Between the eyes of an animatronic head, one piece holds the brow arch, the nose and the inner lid pins to the keel. Twenty a year.

Origin: the arch's rear face, on the centre line at eye height; x left, y back, z up.
- Keel: a 2 mm plate on x = 0. Its front edge is at y = 4 from z = -6 to 7, and two M2 screws enter from its right side at y = 9, z = -3 and 3.5.
- Arch: 2 mm thick, 11 mm wide here, on two 1.5 x 6 mm dowels at x = ±3.5, z = 2.2, flush with its front. M1.6 screws come through it at z = 15, and at z = 11.2 for the nose.
- Lid pins: 1.2 x 7 mm, on the line y = 2, z = 0, outer ends at x = ±8.7. Lid ears turn from x = ±6 outward.

A knock on the arch brings 10 N sideways at z = 15; a jammed lid puts up to 5 N on a pin.

Holes from three directions must agree with each other here, so the piece is solid: 6061 aluminium, sawn from bar, milled, then drilled, reamed and tapped in one jig. Folded sheet would offer the lid pins far too little depth.

A front plate 11.5 mm wide and 4 mm thick runs from z = -6 to 17. It backs the arch and leaves 0.25 mm to the lid ears. Its rear face seats on the keel's front edge. A 4 mm rib reaches back to y = 13 along the keel's left side and takes the two M2 screws in its threads.

The pins stand on the floors of 1.25 mm holes 4.05 mm deep. Depth alone sets how far they stick out, so nobody has to measure while gluing.

The knock pries the rib off the keel about its lower edge (210 N mm) and its rear edge (140 N mm). Together that puts under 40 N on the upper screw, which is little for M2.

The part in CadQuery (millimetres):

```python
"""Pivot block. Behind the arch's stem, at eye height: holds the inner lid pins, the arch and the nose."""

import cadquery as cq

PLATE = 2
M2 = 2
M16 = 1.6
DOWEL_PRESS = 1.48
EYE_X, EYE_Y, EYE_Z, EYE_D = 26.5, -64, 106, 35
LID_PIN_HOLE = 1.25
PIN_GAP, INNER_PIN_L = 0.3, 7  # each lid pin ends so far from the ball; the inner ones stand on the floors of their holes
INNER_PIN_X = EYE_X - EYE_D / 2 - PIN_GAP - INNER_PIN_L
ARCH_Y = -66
ARCH_SCREW_Z, NOSE_SCREW_Z, ARCH_DOWEL_X, ARCH_DOWEL_Z = 121, 117.2, 3.5, 108.2
BLOCK_W, BLOCK_D, BLOCK_T, BLOCK_Z0, BLOCK_Z1 = 11.5, 13, 4, 100, 123  # pivot block
BLOCK_RIB, BLOCK_RIB_TOP, BLOCK_SCREW_Y, BLOCK_SCREW_ZS = 4, 113, -57, (103, 109.5)
KEEL_X = PLATE / 2
SIDES = (1, -1)

ARCH_DOWELS = [(s * ARCH_DOWEL_X, ARCH_DOWEL_Z) for s in SIDES]

block = cq.Workplane("XY", origin=(0, 0, BLOCK_Z0 - EYE_Z)).box(
    BLOCK_W, BLOCK_T, BLOCK_Z1 - BLOCK_Z0, centered=(True, False, False)
)
rib = cq.Workplane("XY", origin=(KEEL_X, 0, BLOCK_Z0 - EYE_Z)).box(
    BLOCK_RIB, BLOCK_D, BLOCK_RIB_TOP - BLOCK_Z0, centered=False
)
block = block.union(rib)

for s in SIDES:
    lid_pin_hole = (
        cq.Workplane("YZ", origin=(s * INNER_PIN_X, EYE_Y - ARCH_Y, 0))
        .circle(LID_PIN_HOLE / 2)
        .extrude(s * (BLOCK_W / 2 - INNER_PIN_X))
    )
    block = block.cut(lid_pin_hole)

dowel_holes = (
    cq.Workplane("XZ")
    .pushPoints([(x, z - EYE_Z) for x, z in ARCH_DOWELS])
    .circle(DOWEL_PRESS / 2)
    .extrude(-(BLOCK_T + 1))
)
block_screw_holes = (
    cq.Workplane("YZ")
    .pushPoints([(BLOCK_SCREW_Y - ARCH_Y, z - EYE_Z) for z in BLOCK_SCREW_ZS])
    .circle(M2 / 2)
    .extrude(BLOCK_W, both=True)
)
front_screw_holes = (
    cq.Workplane("XZ")
    .pushPoints([(0, z - EYE_Z) for z in (NOSE_SCREW_Z, ARCH_SCREW_Z)])
    .circle(M16 / 2)
    .extrude(BLOCK_D, both=True)
)

result = block.cut(dowel_holes).cut(block_screw_holes).cut(front_screw_holes)
```
